- The fixed half of a lid latch: a swinging hook in the lid catches under it.
- Seat: the flat inner face of a 20 mm square rail. Two M5 rivet nuts are 48 mm apart along the rail, 2 mm below its centreline.
- Datum: that face, on the centreline, midway between the nuts. "In" is square to the face, "up" is toward the lid.
- The hook is 8 mm wide and turns about a point 1.4 mm in and 34.5 mm up. Latched, its catching face runs from 12.7 in, 13.4 up to 18.7 in, 17.9 up. Leave 0.3 mm of play.
- Welded bodies vary, so the catch height must adjust by 1.5 mm either way.
- The seal pulls the hook up with 70 N at most.
- Used by hand many times a day, with wet goods about. One a robot, 60 robots a year.

The hook rubs on this part at every closing, which would wear through paint. Stainless 304 needs none, so I laser-cut the part from 2 mm sheet, fold it once and tumble its edges smooth.

The base is 68 mm long and lies flat on the rail. Its two 5.5 mm slots are 3 mm longer than they are wide, which gives the 1.5 mm of adjustment each way.

From its upper edge a finger, 20 mm wide, leans inward, parallel to the hook's catching face and 0.3 mm clear of it. It is more than twice the hook's width, so the lid may sit a little to one side.

The finger reaches about 20 mm. It slopes at 37°, so a pull of 70 N presses square to it with 70 / cos 37° = 88 N. Near the tip, that makes a bending stress at the fold of about 88 × 19 / 13.3 mm³ = 126 MPa, well below the 205 MPa at which 304 yields.

CAD program (CadQuery, mm):

```python
"""Keeper."""

import math
import cadquery as cq

SHEET = 2
THIN = 1.5
HALF = 238
KNEE = 134
SHOULDER = 746
SLOPE = 29
ROOF_HALF = 170
SIDE_T = THIN
TUBE = 20
LID_RISE = 73
LID_GAP = 2
LATCH_X = 0
LATCH_UP = 47
HOOK_R = 24
HOOK_TIP = -72
KEEPER_SCREWS, KEEPER_DROP, KEEPER_SET, KEEPER_W, LATCH_PLAY = (-24, 24), 2, 1.5, 20, 0.3


def sin(degrees):
    return math.sin(math.radians(degrees))


def cos(degrees):
    return math.cos(math.radians(degrees))


def tan(degrees):
    return math.tan(math.radians(degrees))


def polar(radius, angle):
    return radius * cos(angle), radius * sin(angle)


def on_slope(x, n=0):
    """The height at x of a plane that lies n above the sloping edge of the sides."""
    return SHOULDER + (x - KNEE) * tan(SLOPE) + n / cos(SLOPE)


def on_lid(x, y):
    return x, y, on_slope(x, min(LID_RISE, LID_GAP + (HALF - abs(y)) * tan(WING_ANGLE)))


X = cq.Vector(1, 0, 0)
Y = cq.Vector(0, 1, 0)
FRAME_Y = HALF - SIDE_T - TUBE / 2
RAIL_N = -SIDE_T - TUBE / 2
WING_ANGLE = math.degrees(math.atan2(LID_RISE - LID_GAP, HALF - ROOF_HALF))
SLOPE_AT = cq.Plane((KNEE, 0, SHOULDER), (cos(SLOPE), 0, sin(SLOPE)), (-sin(SLOPE), 0, cos(SLOPE)))
LATCH_AT = cq.Plane(
    on_lid(LATCH_X, -HALF + LATCH_UP * cos(WING_ANGLE)),
    Y * -cos(WING_ANGLE) - SLOPE_AT.zDir * sin(WING_ANGLE),
    SLOPE_AT.zDir * cos(WING_ANGLE) - Y * sin(WING_ANGLE),
)
LATCH_S = SLOPE_AT.toLocalCoords(LATCH_AT.origin).x
LATCH_PIVOT = (16, -2)
CLEARANCE = {3: 3.4, 4: 4.5, 5: 5.5, 6: 6.6, 8: 9}
KEEPER_AT = cq.Plane(SLOPE_AT.toWorldCoords((LATCH_S, TUBE / 2 - FRAME_Y, RAIL_N)), SLOPE_AT.xDir, SLOPE_AT.zDir)


def make_keeper():
    """Lies on the left slope rail's inner face (y = 0), and the latch's hook snaps under its finger. The slots set the latch's play."""
    heel, toe = [
        KEEPER_AT.toLocalCoords(LATCH_AT.toWorldCoords((LATCH_PIVOT[0] + x, 0, LATCH_PIVOT[1] + z)))
        for x, z in (polar(HOOK_R, -90), polar(HOOK_R, HOOK_TIP))
    ]
    along, half = (heel - toe).normalized(), KEEPER_SCREWS[1] + 10
    up = X.cross(along)
    tip = heel - along * 1.2 + up * (SHEET + LATCH_PLAY)
    reach = tip.y / along.y
    root = tip.z - reach * along.z

    # the bend has an inside radius of SHEET
    bend = 90 - math.degrees(math.atan2(along.z, along.y))
    inner_root = root - SHEET * tan(bend / 2)
    plate_top = root - 2 * SHEET * tan(bend / 2)
    under = tip - up * SHEET

    finger = (
        cq.Workplane("YZ")
        .polyline([
            (0, -TUBE / 2),
            (0, root),
            (tip.y, tip.z),
            (under.y, under.z),
            (SHEET, inner_root),
            (SHEET, -TUBE / 2),
        ])
        .close()
        .extrude(KEEPER_W / 2, both=True)
        .edges(cq.selectors.NearestToPointSelector((0, 0, root)))
        .fillet(2 * SHEET)
        .edges(cq.selectors.NearestToPointSelector((0, SHEET, inner_root)))
        .fillet(SHEET)
    )
    plate = (
        cq.Workplane("XY", origin=(0, 0, -TUBE / 2))
        .box(2 * half, SHEET, plate_top + TUBE / 2, centered=(True, False, False))
    )
    slots = (
        cq.Workplane("XZ")
        .pushPoints([(s, -KEEPER_DROP) for s in KEEPER_SCREWS])
        .slot2D(2 * KEEPER_SET + CLEARANCE[5], CLEARANCE[5], 90)
        .extrude(-SHEET)
    )
    return plate.union(finger).cut(slots)


result = make_keeper()
```
